Where a robot's wrist joint turns, card dust must be kept out of the seam between its housing and the next piece, for which 400 rings are needed a year. Both are centred on the joint's axis: the fixed housing ends in a flat rim from 97.5 to 104 mm diameter, and 1.25 mm away lies a flat face 100 mm across that turns at up to 180° a second, in both directions.

Felt suits a slow, dry seam: it stops dust, needs no grease and hardly brakes the joint. A rubber lip would need a ground track, which a painted housing doesn't offer.

The ring is 1.5 mm thick in a gap of 1.25 mm, so it is squeezed by a sixth. That takes up small errors in the gap without pressing hard on the turning face.

It measures 97.5 mm inside and 103.5 mm outside. The 3 mm width gives a strip that can be handled and glued to the rim, and the outer edge stays 0.25 mm inside the housing so that no felt juts out past it. Beside the smaller turning face, a band of felt 1.75 mm wide stays in sight. The turning face covers at most the inner 1.25 mm of the ring, so this is a dust seal and not a seal against water. It is laser-cut from sheet without a die.

The model, in FreeCAD:

```python
"""Small seam ring."""

import FreeCAD as App
import Part
from FreeCAD import Vector

FELT_T = 1.5
d = 104
flange = 97


def ring(outer, inner, z0, z1):
    base = Vector(0, 0, z0)
    body = Part.makeCylinder(outer / 2, z1 - z0, base)
    if inner:
        body = body.cut(Part.makeCylinder(inner / 2, z1 - z0, base))
    return body


# the next link squeezes it into the seam and turns on it
seal = ring(d - 0.5, flange + 0.5, 0, FELT_T)

result = seal
Part.show(result)
```
